Wanted: the forearm of a cardboard toy robot, folded by a child without glue. Datum: the elbow axis at mid-height; x forward, y to the near side, z up.

- Boom: 28 wide, 35 deep, between your sides, coming from below; 5 mm posts at the elbow.
- Link: 1.5 thick in the plane y = 0, pinned at x = 51, z = −29. It sets the forearm's angle.
- Jaws: 5 mm posts at x = 130, y = ±14.5, above and below. Their plates are 36.5 apart.
- Slider on top: a 5 mm post that travels from x = 78 to 96, and a key of the same width 11 behind it. The key must stop the rearward travel.
- String, 0.8 mm, pulled with up to 20 N: up from the boom at y = −7, out on top, into the box again behind the slider, forward inside, round the front end and back on top to the slider.
- A guide with a tongue 10 x 1.5 at x = 15; a rubber band anchored at the rear, y = 7.

Payload 20 g; 20,000 a year.

The neighbours fix the cross-section: 31.5 mm wide round the boom and 36 mm high between the jaws' plates. I make it a box, 150 mm from elbow to mouth, in 1.5 mm card with lengthwise flutes, cut and creased by a steel-rule die. Two tabs lock it.

The bottom starts 36 mm ahead of the elbow, so the boom can swing below it. The lip that takes the locks runs on into a folded lug for the link, which saves a separate bracket.

A string under 20 N would cut into a raw edge. It therefore comes up over a flap folded down from the top, and turns at the mouth round a hem, where the top's end is folded under. Two places stay raw: the ends of the slot through which it goes back inside, from x = 33 to 50, and the hem's own cut end at x = 143. The string drops 2.3 mm over the slot's 17 mm, so it bends there by 8° at most, and 20 N press on the edge with just under 3 N. From the slot to the hem it drops 4.5 mm over 93 mm, so it bends at the hem's end by 3° and presses with 1 N.

The slider's slot is 5.3 mm wide. Its rear end is square and lies at x = 67, where the key meets it. At the jaws the sides are notched, and flat ears carry the posts 14.5 mm out. A long hole in the bottom lets a finger hold the slider's post from inside.

The part in CadQuery (millimetres):

```python
"""Forearm. A box, open at both ends. The jaws' ears stay flat where the sides fold; the lip ends in the front link's lug."""

from math import cos, radians, sin, sqrt
import cadquery as cq

T = 1.5
CREASE_R = T  # inside radius of every fold
FOLD = CREASE_R + T  # from a fold's outer corner to where the flat begins
PLAY = 0.25  # between plies that move on each other
LAP = 0.1  # round a tab in its slot, and under a lip
RELIEF = 1.5  # beside a flap that is cut out of a panel
BRIM = FOLD - 0.5  # how far a free edge reaches past the start of the folds beside it
LOCK_W, LOCK_L, CATCH, NECK_PLAY = 14, 3.5, 2, 0.5  # a lock's slot and head; each ear lies 2 over the slot's end
LINK_W = 19
EYE_D = 4  # width of the string's slot
PIVOT_D = 5.3
BOOM_W = 28
SIDE_X = BOOM_W / 2 + PLAY + T  # outer face of the sides
FORE_L, FORE_H, FORE_TOP_FROM = 150, 36, -3
FORE_BOTTOM_FROM, FORE_LIP, FORE_LOCKS = 36, (40, 112), (73, 98)
FORE_HAND_HOLE = (63, 118, 16)
LUG = (51, -29)
LUG_Y = -T / 2 - PLAY  # face of the lug on which the front link turns
GUIDE_AT = 15
GUIDE_EYES = 7
GUIDE_LOCK_W = 10
STRING_SLOT = (33, 50)
STRING_SLOT_Y = -8.5
STRING_WINDOW, STRING_FLAP_W, STRING_FLAP_L, STRING_FLAP_FOLD = (1, 11.5), 7, 4, 110  # the string comes up over this fold
HEM_L = 4  # the top's end is turned under, so that the string runs on the liner
BAND_HOOK_W, BAND_HOOK_L = 3.5, 4
SLIDER_SLOT = (67, 121)
JAW_PIVOT = (130, 14.5)
JAW_EAR_R = 6.5


def turned(point, angle, origin=(0, 0)):
    """A point of a plane, turned about zero and then moved to origin."""
    c, s = cos(radians(angle)), sin(radians(angle))
    return origin[0] + point[0] * c - point[1] * s, origin[1] + point[0] * s + point[1] * c


def span(panel, across, up, depth=T):
    """A rectangular plate given by its edges."""
    (x0, x1), (y0, y1) = across, up
    return panel.moveTo(x0, y0).rect(x1 - x0, y1 - y0, centered=False).extrude(depth)


def lock_tab(panel, width, through):
    """A tab along +y for a slot of that width in a fold. The slot takes two plies, so the ears are folded back
    to pass it, and opened out again behind it."""
    neck, ear, shoulder = width / 2 - CATCH, width / 2 + CATCH, through + NECK_PLAY
    half = [(neck, 0), (neck, shoulder), (ear, shoulder), (ear, shoulder + LOCK_L / 2), (width / 2, shoulder + LOCK_L)]
    return panel.polyline(half + [(-x, y) for x, y in half[::-1]]).close().extrude(T)


def both(half):
    return -half, half


def around(middle, width):
    return middle - width / 2, middle + width / 2


def at_y(y):
    """A workplane in (x, z); the panel grows toward -y."""
    return cq.Workplane("XZ", origin=(0, y, 0))


def at_z(z):
    return cq.Workplane("XY", origin=(0, 0, z))


def crease(start, end, one, other):
    """A square fold along the outer corner from start to end; one and other point along its two panels."""
    run = cq.Vector(end) - cq.Vector(start)
    normal = cq.Vector(one).cross(cq.Vector(other))
    outer, inner = FOLD - FOLD * sqrt(0.5), FOLD - CREASE_R * sqrt(0.5)
    return (
        cq.Workplane(cq.Plane(start, one, normal))
        .moveTo(FOLD, 0)
        .threePointArc((outer, outer), (0, FOLD))
        .lineTo(T, FOLD)
        .threePointArc((inner, inner), (FOLD, T))
        .close()
        .extrude(run.dot(normal))
    )


def flap(root, width, ahead, inward, length, angle=90):
    """A fold by any angle and the flat beyond it; root is the middle of a panel's edge, on the fold's outer side."""
    normal = cq.Vector(ahead).cross(cq.Vector(inward))

    def at(radius, turn, along=0):
        return turned((along, -radius), turn, (0, FOLD))

    return (
        cq.Workplane(cq.Plane(root, ahead, normal))
        .workplane(offset=-width / 2)
        .moveTo(*at(FOLD, 0))
        .threePointArc(at(FOLD, angle / 2), at(FOLD, angle))
        .lineTo(*at(FOLD, angle, length))
        .lineTo(*at(CREASE_R, angle, length))
        .lineTo(*at(CREASE_R, angle))
        .threePointArc(at(CREASE_R, angle / 2), at(CREASE_R, 0))
        .close()
        .extrude(width)
    )


RIGHT, LEFT, BACK, FRONT, UP, DOWN = (1, 0, 0), (-1, 0, 0), (0, 1, 0), (0, -1, 0), (0, 0, 1), (0, 0, -1)

y, z = SIDE_X, FORE_H / 2
flat, lip_z = y - FOLD, -z - LAP - T
gap = around(JAW_PIVOT[0], 2 * (JAW_EAR_R + RELIEF))
web = z - FOLD - (JAW_PIVOT[1] + JAW_EAR_R - y) - RELIEF
jaw_pivots = [(JAW_PIVOT[0], side * JAW_PIVOT[1]) for side in (1, -1)]
jaw_ears = (2 * (JAW_PIVOT[1] + JAW_EAR_R), 2 * JAW_EAR_R, 90)

# Top
panel = at_z(z - T)
slider_r = PIVOT_D / 2
slider_end = SLIDER_SLOT[1] - slider_r
slider_slot = (
    panel.moveTo(SLIDER_SLOT[0], -slider_r)
    .lineTo(slider_end, -slider_r)
    .threePointArc((SLIDER_SLOT[1], 0), (slider_end, slider_r))
    .lineTo(SLIDER_SLOT[0], slider_r)
    .close()
    .extrude(T)
)
string_slot = (
    panel.moveTo(sum(STRING_SLOT) / 2, STRING_SLOT_Y)
    .slot2D(STRING_SLOT[1] - STRING_SLOT[0], EYE_D)
    .extrude(T)
)
top = (
    span(panel, (FORE_TOP_FROM, FORE_L - FOLD), both(flat))
    .union(panel.moveTo(JAW_PIVOT[0], 0).slot2D(*jaw_ears).extrude(T))
    .union(span(panel, (JAW_PIVOT[0], FORE_L - FOLD), both(flat + BRIM)))
    .cut(slider_slot)
    .cut(string_slot)
    .cut(span(panel, (GUIDE_AT - LAP, GUIDE_AT + T + LAP), both(GUIDE_LOCK_W / 2 + LAP)))
)
for side in (1, -1):  # hook of the slider's band
    hook_y = GUIDE_EYES + side * (BAND_HOOK_W + RELIEF) / 2
    top = top.cut(span(panel, (FORE_TOP_FROM, FORE_TOP_FROM + BAND_HOOK_L), around(hook_y, RELIEF)))
forearm = (
    top.cut(span(panel, STRING_WINDOW, around(-GUIDE_EYES, STRING_FLAP_W + 2 * RELIEF)))
    .cut(panel.pushPoints(jaw_pivots).circle(PIVOT_D / 2).extrude(T))
    .union(flap((STRING_WINDOW[1], -GUIDE_EYES, z), STRING_FLAP_W, LEFT, DOWN, STRING_FLAP_L, STRING_FLAP_FOLD))
    .union(flap((FORE_L - FOLD, 0, z), 2 * (y - T - PLAY), RIGHT, DOWN, HEM_L, 180))
)

# Sides
round_to = FORE_TOP_FROM - RELIEF
for side in (1, -1):
    panel = at_y(side * y)
    wall = (
        panel.moveTo(0, -z)
        .threePointArc((-z, 0), (round_to, sqrt(z**2 - round_to**2)))
        .lineTo(round_to, z - FOLD)
        .lineTo(FORE_L, z - FOLD)
        .lineTo(FORE_L, FOLD - z)
        .lineTo(FORE_BOTTOM_FROM - RELIEF, FOLD - z)
        .lineTo(FORE_BOTTOM_FROM - RELIEF, -z)
        .close()
        .moveTo(0, 0)
        .circle(PIVOT_D / 2)
        .extrude(side * T)
    )
    if side < 0:
        wall = wall.union(span(panel, (0, gap[0]), (lip_z + FOLD, -web), side * T))
    wall = wall.cut(span(panel, gap, (web, z), side * T)).cut(span(panel, gap, (-z, -web), side * T))
    fold = crease((FORE_TOP_FROM, side * y, z), (gap[0], side * y, z), (0, -side, 0), DOWN)
    forearm = forearm.union(fold).union(wall)

# Lip and lug
forearm = forearm.union(crease((FORE_LIP[0], -y, lip_z), (FORE_LIP[1], -y, lip_z), BACK, UP)).union(
    span(at_z(lip_z), FORE_LIP, (-flat, LUG_Y - FOLD))
)
for x in FORE_LOCKS:  # opens the fold between the wall and its lip for a lock tab
    forearm = forearm.cut(span(at_z(lip_z), around(x, LOCK_W + 2 * LAP), (-y, -flat), FOLD + 2 * LAP))
lug_from, lug_to = around(LUG[0], LINK_W)
lug = (
    at_y(LUG_Y)
    .moveTo(lug_from, lip_z + T - FOLD)
    .lineTo(lug_to, lip_z + T - FOLD)
    .lineTo(lug_to, LUG[1])
    .threePointArc((LUG[0], LUG[1] - LINK_W / 2), (lug_from, LUG[1]))
    .close()
    .moveTo(*LUG)
    .circle(PIVOT_D / 2)
    .extrude(T)
)
forearm = forearm.union(crease((lug_from, LUG_Y, lip_z + T), (lug_to, LUG_Y, lip_z + T), FRONT, DOWN)).union(lug)

# Bottom
panel = at_z(-z)
hand_from, hand_to, hand_w = FORE_HAND_HOLE
bottom = (
    span(panel, (FORE_BOTTOM_FROM, FORE_L), both(flat))
    .union(panel.moveTo(JAW_PIVOT[0], 0).slot2D(*jaw_ears).extrude(T))
    .union(span(panel, (JAW_PIVOT[0], FORE_L), both(flat + BRIM)))
)
for x in FORE_LOCKS:
    tab_plane = at_z(-z).transformed(rotate=(0, 0, 180), offset=(x, -flat, 0))
    bottom = bottom.union(lock_tab(tab_plane, LOCK_W, FOLD))
# A round-ended opening through which a finger holds a post inside the box
bottom = bottom.cut(panel.moveTo((hand_from + hand_to) / 2, 0).slot2D(hand_to - hand_from, hand_w).extrude(T)).cut(
    panel.pushPoints(jaw_pivots).circle(PIVOT_D / 2).extrude(T)
)
forearm = forearm.union(crease((FORE_BOTTOM_FROM, y, -z), (gap[0], y, -z), FRONT, UP)).union(bottom)

result = forearm
```
